This is the front shell of one-hand shears for 50 mm plastic pipe, 30,000 a year, used in rain and grit; it shares a pivot load of 4.8 kN with a rear shell. From the blade pivot (X to the handle's end, Y up, Z forward from the seam) it holds a 5.95 mm bolt at the origin, 4.95 mm pins at (44.5, -44.5) and (13, -24.5), a 5 mm dowel 7 mm deep at (21.5, 0), the pipe on a 25.5 mm radius about (-31, -33.5), and a grip seated along (55, 41.5), (106, 41.5, rounded to R170), (178.5, 85.9). Inside turn a 2.7 mm blade on the seam, a 1.52 mm release plate before it, a 19.1 mm spring up to Z 7 and, on the lower pin, a 9.6 mm wide pawl; the moving handle's cheeks straddle that pin, 16.2 mm apart. To keep the tool shut, a 15 mm wide latch on that handle hooks a 3.6 mm post in the shell at (178.2, 69.5).

The shell has to be bearing, cradle and handle at once, so it is pressure die cast in A380 aluminium, then drilled, reamed, tapped and powder coated with its bores masked.

- The outside leans 1.5 degrees and the cored rooms 3.5, so both leave the die. Ribs between the rooms stiffen a 2.6 mm skin.
- The pivot hub is 15 mm across and stands on 3.9 mm of skin, because the bolt's load enters there.
- The seam is cut back 1.5 mm for the blade and 3 mm where the release plate turns.
- At the lower pin the shell steps in to a lug between 5 and 7.6 mm from the seam. The pawl fits inside it and the handle's cheeks outside.
- A hexagon pocket keeps the bolt from turning.
- Three blind M4 holes take screws from behind, so the front stays clean.

CAD program (build123d, mm):

```python
"""Front half."""

from math import atan2, cos, degrees, hypot, radians, sin, tan
from build123d import *

def polar(radius, angle, about=(0, 0)):
    return about[0] + radius * cos(radians(angle)), about[1] + radius * sin(radians(angle))


HINGE = (44.5, -44.5)
STOP_PIN = (13, -24.5)
DOWEL, STUD = (21.5, 0), polar(16, -35)  # stop of the shut blade, anchor of the hub springs
HANDLE_LOCKED = 22.5
CRADLE, CRADLE_R = (-31, -33.5), 25.5
HALF = 11  # half the body's width
WALL, BODY_DRAFT, CORE_DRAFT, BOSS_DRAFT = 2.6, 1.5, 3.5, 2
HEAD_CENTRE, HEAD_R, JAW_CENTRE, JAW_R = (44, -11.2), 60, (-3, 0.5), 74.3
EDGE_ROUND, CROWNS = 1, [(HEAD_CENTRE, HEAD_R, 76, 114, 5.5), (JAW_CENTRE, JAW_R, -130, 69, 3.5)]  # centre, radius, from, through, blend
CRADLE_TOP = polar(CRADLE_R, 20, CRADLE)
GATE_LAND = 5.5  # degrees each way of a flat under the jaw where the gate is trimmed
SEAT_RISE = 31.5
SEAT = [(55, 41.5, 0), (106, 41.5, 170), (*polar(85, SEAT_RISE, (106, 41.5)), 0)]  # for the grip
BODY = [(*polar(CRADLE_R, -116, CRADLE), 2), (*polar(JAW_R, -123.5, JAW_CENTRE), 3, JAW_R),
        (*polar(JAW_R, -90 - GATE_LAND, JAW_CENTRE), 20), (*polar(JAW_R, GATE_LAND - 90, JAW_CENTRE), 20, JAW_R), (31.5, -65.3, 20), (56.5, -55, 12),
        (56.5, -37.5, 9), (45, -32, 1), (34, 2.7, 6), (35.3, 9.3, 4), (46, 15.5, 8), (52.5, 16.4, 3), (56, 10.5, 2),
        (189.5, 71.5, 2.5), (*SEAT[2][:2], 1.8), SEAT[1], (*SEAT[0][:2], 0.5), (*polar(HEAD_R, 79.5, HEAD_CENTRE), 1.8, HEAD_R),
        (*polar(24.5, 110, CRADLE_TOP), 14), (*CRADLE_TOP, 0, -CRADLE_R)]
LUG_OUT, LUG_IN = 7.6, 5
SHOULDER = [(31.5, -70, 0), (30.4, -60.5, 3), (37, -39.3, 3), (42.9, -34.8, 2), (47, -28, 0), (70, -28, 0), (70, -70, 0)]
SLOT, RECESS = 1.5, 3  # half the blade's slot; room for the release plate and the spring's leg
BLADE_ROOM = [(-80, -75, 0), (-10.5, -80, 0), (*polar(56.5, -90), 2, 56.5), (*polar(56.5, -50), 0), (66, -30, 0), (62, 21, 0),
              (*polar(55.8, 22), 0, 55.8), (*polar(55.8, 59), 0), (28, 60, 0), (-80, 60, 0)]
PLATE_ROOM = [(-10, -10, 6), (16, -30, 3), (30, -37, 3), (66, -30, 0), (66, 19, 0), (48, 21, 5), (6, 26, 5), (-10, 8, 5)]
LEG_ROOM = [(2.1, 12.8, 0), (-12.6, 34.7, 0), (-30, 30, 0), (-30, -8, 0), (-9.5, 1, 0), (-7, 9, 0)]  # cut in the rear shell only
PAWL_ROOM = [(34.5, -70, 0), (35.5, -50, 5), (39.6, -39, 5), (44.3, -16, 0), (70, -16, 0), (70, -70, 0)]  # its wall toward the blade pivot stops the pawl
HUB_D, HUB_FLOOR, STUD_D, BOSS_D = 15, 7.1, 5, 8  # the skin is thicker round the pivot hub
UNDER_HEAD, UNDER_JAW, UNDER_CRADLE = HEAD_R - WALL, JAW_R - WALL, -CRADLE_R - WALL
HUB_POCKET = [(-12.9, -1.5, 11), (-7.5, -16, 3), (21, -16, 3), (23.5, 10, 3), (3.8, 29.2, 2, UNDER_HEAD)]
POCKETS = [  # cored rooms between rim and ribs
    [(5.5, 30.6, 2), (25, 11.8, 2), (33, 11.8, 2), (38, 14.6, 2), (38, 45.7, 2, UNDER_HEAD)],
    [(40, 15.8, 2), (45, 18.6, 4), (54.5, 19.2, 4), (58.3, 15, 2), (68, 19.4, 2), (68, 38.9, 2), (52.3, 38.9, 2), (52.3, 45.4, 2), (40, 45.9, 2)],
    [(70, 20.3, 2), (98, 33, 2), (94.5, 42.5, 2, -172), (70, 39.3, 2)],
    [(100, 33.9, 2), (124, 44.8, 2), (121, 50.4, 2, -172), (96.5, 43, 2)],
    [(126, 45.7, 2), (152, 57.4, 2), (148.7, 64.4, 2, -172), (123, 51.2, 2)],
    [(162.5, 56, 2), (189.2, 67.6, 2), (177.6, 82.3, 2), (157, 69.6, 2)],
    [(23, -16, 2), (37, -16, 2), (31.3, 2.3, 5), (32, 10, 2), (25.5, 10, 2)],
    [(-3, -37, 2), (12, -37, 2), (12, -18, 2), (-6.5, -18, 2, UNDER_CRADLE)],
    [(14, -37, 2), (35, -37, 2), (38.5, -31, 3), (37.6, -18, 2), (14, -18, 2)],
    [(-10, -52.3, 2), (30.2, -52.3, 2), (34.2, -39, 2), (-3.3, -39, 2, UNDER_CRADLE)],
    [(3.5, -70.9, 2, UNDER_JAW), (16, -68.5, 2), (16, -54.3, 2), (3.5, -54.3, 2)],
    [(18, -68, 2), (28, -63.7, 2), (29.6, -54.3, 2), (18, -54.3, 2)],
    [(-32, -65, 1.4, UNDER_JAW), (1.5, -71, 2), (1.5, -54.3, 2), (-12, -54.3, 2, UNDER_CRADLE), (-32, -61.6, 1.4)]]
SCREWS = [(17, -61), (69, 29.5), (154.5, 63.3)]
SCREW_D = 4
SCREW_SEAT = 7.7
SCREW_CLEAR = 4.5
SCREW_WELL = 8.5
WELL_BOSS_D = 15
TAP_DEPTH = 7.5
SPOT_D, SPOT_DEPTH = 7.7, 0.3
LABEL_CENTRE, LABEL_RADII, LABEL_FROM, LABEL_TO = (39.5, -10), (36, 45.5), 80, 149
ARROW = [(0, 0), (-4.2, 2.6), (-4.2, 1.1), (-12, 1.1), (-12, -1.1), (-4.2, -1.1), (-4.2, -2.6)]
ARROWS = [((32.4, -11.6), -74), ((170.8, 68.6), 203)]
BEAD_POINT, BEAD_R, BEAD_W, RELIEF, RELIEF_DRAFT = (22.5, -52), CRADLE_R + 2.3, 1.6, 0.5, 35
BEAD_ENDS = (5, -75)
LATCH_PIN = (171, 30.3)
PIN_HOLE = 5
CLIP_D = 9
BOLT_HOLE = 6
BOLT_AF = 8
BOLT_SEAT = 8
DOWEL_D = 5
DOWEL_DEPTH = 7.5
DOWEL_FITS = (0.03, -0.02)
GRIP_LUGS = (0.05, 0.2, 0.41, 0.62, 0.9)
LUG_L = 10
LUG_NECK = 2.6
LATCH_POST = (-3.9, 23.85)
POST_D = 3.6


def outline(corners):
    """The face inside a list of corners."""
    with BuildSketch() as sketch:
        with BuildLine():
            for a, b in zip(corners, corners[1:] + corners[:1]):
                RadiusArc(a[:2], b[:2], -a[3]) if len(a) > 3 else Line(a[:2], b[:2])
        make_face()
        for x, y, radius, *_ in corners:
            if radius:
                fillet(sketch.vertices().sort_by_distance((x, y, 0))[0], radius)
    face = sketch.face()
    return face if face.normal_at().Z > 0 else -face


def drafted(face, height, angle):
    """A prism on a face, with sides that lean in by the angle."""
    with BuildPart() as prism:
        extrude(face, height, dir=(0, 0, 1))
        draft(prism.faces().filter_by(Axis.Z, reverse=True), Plane.XY.offset(face.center().Z), angle)
    return prism.part


def path(corners):
    """An open line with rounded corners."""
    with BuildLine() as line:
        FilletPolyline([c[:2] for c in corners], radius=[c[2] for c in corners[1:-1]])
    return line.wire()


def on_handle(point, angle=0):
    """Where a point of the moving handle lies at a given squeeze."""
    return polar(hypot(*point), degrees(atan2(point[1], point[0])) + angle, HINGE)


POST = on_handle((LATCH_PIN[0] + LATCH_POST[0], LATCH_PIN[1] + LATCH_POST[1]), HANDLE_LOCKED)
UP = (Align.CENTER, Align.CENTER, Align.MIN)


def along(line, at):
    """A place on a line in the XY plane, with X along the line."""
    return Location(line @ at, degrees(atan2((line % at).Y, (line % at).X)))


def turned(*profile):
    """A round piece from its half section (radius, z)."""
    with BuildPart() as piece:
        with BuildSketch(Plane.XZ):
            add(outline([(0, profile[0][1], 0), *[(*p, 0)[:3] for p in profile], (0, profile[-1][1], 0)]))
        revolve(axis=Axis.Z)
    return piece.part


def boss(at, d, top=0, floor=HALF - WALL):
    """A drafted boss with a rounded foot, on a half's floor."""
    foot = d / 2 + (floor - top) * tan(radians(BOSS_DRAFT))
    return Pos(at) * turned((d / 2, top), (foot, floor - 0.2, 0.8), (foot + 1.5, floor + 0.3))


def half_outside(front):
    """A body half's outer form, with the seam at Z = 0 and the face at Z = HALF."""
    arrow = drafted(outline([(*p, 0) for p in ARROW]), RELIEF, RELIEF_DRAFT)
    with BuildPart() as half:
        add(drafted(outline(BODY), HALF, BODY_DRAFT))
        fillet(half.faces().sort_by(Axis.Z)[-1].edges(), EDGE_ROUND)
        # Head and jaw are rounded over more broadly
        for centre, radius, start, arc, blend in CROWNS:
            with BuildSketch(Plane(centre, x_dir=polar(1, start), z_dir=polar(1, start - 90))):
                add(outline([(radius - blend, HALF + 0.1, 0, -1.05 * blend), (radius, HALF - blend, 0), (radius + 2, HALF + 2, 0)]))
            revolve(axis=Axis(centre, (0, 0, 1)), revolution_arc=arc, mode=Mode.SUBTRACT)
        # Step down to the lug that carries the moving handle
        add(drafted(Pos(Z=LUG_OUT) * outline(SHOULDER), HALF, -CORE_DRAFT), mode=Mode.SUBTRACT)
        # Pointed bead beside the cradle
        rim = Pos(CRADLE) * Edge.make_circle(BEAD_R, start_angle=-100, end_angle=10)
        for line in (rim, *[Edge.make_line(BEAD_POINT, polar(BEAD_R, end, CRADLE)) for end in BEAD_ENDS]):
            with BuildSketch(Plane.XY.offset(HALF)):
                SlotArc(line, BEAD_W + 0.1 * (line is rim))
            extrude(amount=RELIEF, taper=RELIEF_DRAFT)
        if front:
            # Arrows of release and latch
            with Locations([Location((*at, HALF), angle) for at, angle in ARROWS]):
                add(arrow)
            # Recesses for the stop pin's head, the label and the pivot's hexagon
            with Locations((*STOP_PIN, HALF - SPOT_DEPTH)):
                Cone(SPOT_D / 2, SPOT_D / 2 + 0.1, SPOT_DEPTH, align=UP, mode=Mode.SUBTRACT)
            inner, outer = LABEL_RADII
            label = [(*polar(inner, LABEL_FROM, LABEL_CENTRE), 0), (*polar(outer, LABEL_FROM, LABEL_CENTRE), 0, outer),
                     (*polar(outer, LABEL_TO, LABEL_CENTRE), 0), (*polar(inner, LABEL_TO, LABEL_CENTRE), 0, -inner)]
            add(drafted(Pos(Z=HALF - RELIEF) * outline(label), RELIEF, -RELIEF_DRAFT), mode=Mode.SUBTRACT)
            with BuildSketch(Plane.XY.offset(BOLT_SEAT)):
                RegularPolygon(BOLT_AF / 2 + 0.15, 6, major_radius=False)
            extrude(amount=HALF - BOLT_SEAT, taper=-CORE_DRAFT, mode=Mode.SUBTRACT)
        else:
            # Seat for the stop pin's ring and wells for the screw heads
            with Locations((*STOP_PIN, HALF)):
                Cone(CLIP_D / 2 + 0.6, CLIP_D / 2 + 0.4, SPOT_DEPTH, align=UP)
            with Locations([(*at, SCREW_SEAT) for at in SCREWS]):
                Cone(SCREW_WELL / 2, SCREW_WELL / 2 + 0.3, HALF + RELIEF - SCREW_SEAT, align=UP, mode=Mode.SUBTRACT)
    return half.part


def half_inside(front):
    """All that is cored out of a half from the seam."""
    bosses = [boss((0, 0), HUB_D, floor=HUB_FLOOR), boss(STUD, STUD_D, floor=HUB_FLOOR), boss(POST, POST_D)]
    bosses += [boss(at, PIN_HOLE + 2 * WALL) for at in (STOP_PIN, DOWEL)] + [boss(at, BOSS_D) for at in SCREWS]
    if not front:
        bosses += [boss(at, WELL_BOSS_D, SCREW_SEAT - WALL) for at in SCREWS]
    with BuildPart() as inside:
        for rooms, depth in (([HUB_POCKET], HUB_FLOOR), (POCKETS, HALF - WALL)):
            add([drafted(outline(room), depth, CORE_DRAFT) for room in rooms])
            fillet(inside.edges().group_by(Axis.Z)[-1], 0.8)
        for each in bosses:
            add(each, mode=Mode.SUBTRACT)
        for room, depth in ((BLADE_ROOM, SLOT), (PLATE_ROOM if front else LEG_ROOM, RECESS), (PAWL_ROOM, LUG_IN)):
            add(drafted(outline(room), depth, CORE_DRAFT))
        with BuildSketch():
            with Locations([along(path(SEAT), at) for at in GRIP_LUGS]):
                Rectangle(LUG_L + 0.2, 3 * WALL)
        extrude(amount=LUG_NECK / 2, taper=CORE_DRAFT)
    return inside.part


front = True

with BuildPart() as half:
    add(half_outside(front))
    add(half_inside(front), mode=Mode.SUBTRACT)
    Hole(BOLT_HOLE / 2)
    with Locations(HINGE, STOP_PIN):
        Hole(PIN_HOLE / 2)
    with Locations(DOWEL):
        Hole((DOWEL_D + DOWEL_FITS[not front]) / 2, DOWEL_DEPTH if front else None)
    if front:
        with Locations(SCREWS):
            Hole(SCREW_D / 2, TAP_DEPTH)
    else:
        with Locations(SCREWS):
            Hole(SCREW_CLEAR / 2)

result = half.part
```
